- Front skin of a bottle cupboard's door. Two doors close the cupboard, hinged at opposite sides, and staff must see the bottles through them.
- Measure from the hinge pin and from the ground. The cabinet's side is 3 mm from the pin, its middle 403. The cabinet's lower edge is at 110, and another door begins at 553.
- The visible face lies 20 mm in front of the pin. The hinge leaves lie on the door's back, 3 mm in front of the pin.
- A flat back plate, 395.5 x 435 with a central opening of 341 x 367, carries hinges and magnet and is joined to the skin.
- A clear pane, 340 x 366 x 3, sits against the inside of the skin, centred 202 from the pin and 331 up.
- The magnet holds with 45 N, 379 from the pin and 124 up. People pull at mid-height.
- Wiped with ethanol. 400 a year.

I fold the skin as a pan of 1.52 mm DC01, laser-cut, and powder coat it once the back plate is welded in. It measures 398.5 x 438, so the two doors stand 3 mm apart and 3 mm below the door above.

The rim is 17 mm deep because that is the distance from the visible face to the hinge leaves. It also gives the door its stiffness. The magnet holds a low corner, 207 mm below the point where people pull, so each opening twists the door with 45 x 0.207 = 9 N m. A flat frame this thin would flex. With the rim and back plate, each border becomes a channel.

The opening is 328 x 354, and the pane laps it by 6 mm all round for the adhesive. Borders of 35 mm at the sides and 42 at top and bottom remain. The laser-cut edges of the opening and the rim are broken by 0.3 mm before coating, as square ones can cut the hands that wipe the door.

The window is central and the skin has no hinge holes, so the same piece, turned half round, serves left and right.

The shut doors leave a gap of 3 mm, too narrow for fingers, so nobody could pull a plain skin open at mid-height. It therefore has two 5.4 mm holes for M4 clinch nuts, 15 mm from the free edge and 50 mm above and below mid-height. I press the nuts in before the back plate is welded, because it covers them from behind, and plug their threads during coating. They take a stainless pull handle with 100 mm hole centres, screwed on from the front, and the piece still serves both sides.

CAD program (FreeCAD, mm):

```python
"""Door, lying on its visible face.

The origin is the middle of that face, 202.25 from the hinge pin and 331 above the ground.
x runs across the door toward the hinge pin, y along its height and z into the cupboard.
"""

import math

import FreeCAD as App
import Part
from FreeCAD import Vector

T_SKIN = 1.52
SEAM = 0.2  # open corner of a folded pan
FRONT = -23
HINGE_K = 6
DOOR_T = -FRONT - HINGE_K
DOOR_W = 398.5
DOOR_H = 438
WINDOW = (328, 354)
EDGE_BREAK = 0.3  # on the laser-cut edges
HANDLE_PITCH = 100
HANDLE_EDGE = 15  # from the free edge to the handle's screws
NUT_HOLE = 5.4  # for an M4 clinch nut
SIDES = (-1, 1)


def folded(t, across, h):
    """Section of a bent sheet in the XZ plane: a floor with a flange up at each end."""
    a = across / 2
    r = 2 * t  # outer bend radius; the inner one is t
    c = a - r

    def line(x1, z1, x2, z2):
        return Part.LineSegment(Vector(x1, 0, z1), Vector(x2, 0, z2)).toShape()

    def bend(side, radius):
        k = radius * math.sqrt(0.5)
        return Part.Arc(
            Vector(side * (c + radius), 0, r),
            Vector(side * (c + k), 0, r - k),
            Vector(side * c, 0, r - radius),
        ).toShape()

    edges = [
        line(-a, h, -a, r),
        bend(-1, r),
        line(-c, 0, c, 0),
        bend(1, r),
        line(a, r, a, h),
        line(a, h, a - t, h),
        line(a - t, h, a - t, r),
        bend(1, t),
        line(c, t, -c, t),
        bend(-1, t),
        line(-a + t, r, -a + t, h),
        line(-a + t, h, -a, h),
    ]
    return Part.Face(Part.Wire(edges))


def pan(w, d, h, t):
    """A sheet on z = 0 with four flanges folded up."""
    pieces = []
    for across, along, angle in ((w, d, 0), (d, w, 90)):
        length = along - 4 * t
        sheet = folded(t, across, h).extrude(Vector(0, length, 0))
        parts = [sheet.translated(Vector(0, -length / 2, 0))]
        # the flanges reach on to the corner seams; their weld beads are left out
        reach = along / 2 - t - SEAM
        for s in SIDES:
            corner = Vector(s * (across - t) / 2 - t / 2, -reach, 2 * t)
            parts.append(Part.makeBox(t, 2 * reach, h - 2 * t, corner))
        pieces += [p.rotated(Vector(0, 0, 0), Vector(0, 0, 1), angle) for p in parts]
    return pieces[0].multiFuse(pieces[1:]).removeSplitter()


def plate(w, d, t, r=2):
    piece = Part.makeBox(w, d, t, Vector(-w / 2, -d / 2, 0))
    return piece.makeFillet(r, [e for e in piece.Edges if abs(e.Length - t) < 1e-6])


door = pan(DOOR_W, DOOR_H, DOOR_T, T_SKIN)
door = door.cut(plate(*WINDOW, T_SKIN, 5))

# break the edges round the opening and along the end of the rim
cut_edges = [
    e
    for e in door.Edges
    if e.Length > 2 * T_SKIN
    and (
        all(abs(v.X) < WINDOW[0] / 2 + 1 for v in e.Vertexes)
        or all(abs(v.Z - DOOR_T) < 1e-6 for v in e.Vertexes)
    )
]
door = door.makeChamfer(EDGE_BREAK, cut_edges)

# the handle's clinch nuts; their holes stay square
for s in SIDES:
    spot = Vector(HANDLE_EDGE - DOOR_W / 2, s * HANDLE_PITCH / 2, 0)
    door = door.cut(Part.makeCylinder(NUT_HOLE / 2, T_SKIN, spot))

result = door.removeSplitter()
Part.show(result)
```
